In a refrigerated centrifuge the cold bowl and the steel ring that must catch rotor fragments stand on one support above the chassis. Design that support. Origin: rotor axis, on the tops of the posts.
- Four posts, 20 mm across with M8 threads, at 210 mm radius, at 45° and every 90°.
- The guard ring, 380 mm inside and 388 mm outside, 6.7 kg, stands on top and is joined permanently. A burst rotor would try to turn and shift it.
- Foamed bowl with its coil: about 3 kg, inside the ring.
- The motor, 119 mm across, passes through the middle and sways on rubber.
- The drain hose connects at (−80, −66) mm. A sensor with a 13 mm nut at (85, −98) mm must be reachable from below.
- Condensation is likely. 1,500 a year.

The guard ring has to be welded on, so I use a weldable plate: 3 mm S235, laser-cut flat and zinc plated only after welding.

The disc is 400 mm across, which leaves a 6 mm ledge outside the ring for the weld. The posts lie further out. Instead of enlarging the whole disc, four round ears of 18 mm radius reach them. A 13 mm M8 screw head then clears the ring by 9.5 mm and can be tightened from above.

The central hole is 136 mm, giving the motor 8.5 mm of sway on every side. Two 28 mm holes lie under the drain and the sensor, wide enough for the hose joint and for a socket on the 13 mm nut.

Whether the welded pair holds in a rotor burst has to be shown by a type test.

The model, in CadQuery:

```python
"""Shelf."""

from math import cos, radians, sin
import cadquery as cq


def polar(radius, angle):
    return radius * cos(radians(angle)), radius * sin(radians(angle))


PLATE = 3
DRAIN_AT, PROBE_AT = (-80, -66), (85, -98)
SHELF_R = 200
SHELF_HOLE = 68
POSTS = [polar(210, 45 + 90 * i) for i in range(4)]

shelf = (
    cq.Workplane("XY")
    .circle(SHELF_R)
    .extrude(PLATE)
    .pushPoints(POSTS)
    .circle(18)
    .extrude(PLATE)
    .faces(">Z")
    .workplane(origin=(0, 0, 0))
    .pushPoints(POSTS)
    .circle(4.5)
    .moveTo(0, 0)
    .circle(SHELF_HOLE)
    .pushPoints([DRAIN_AT, PROBE_AT])
    .circle(14)
    .cutThruAll()
)

result = shelf
```
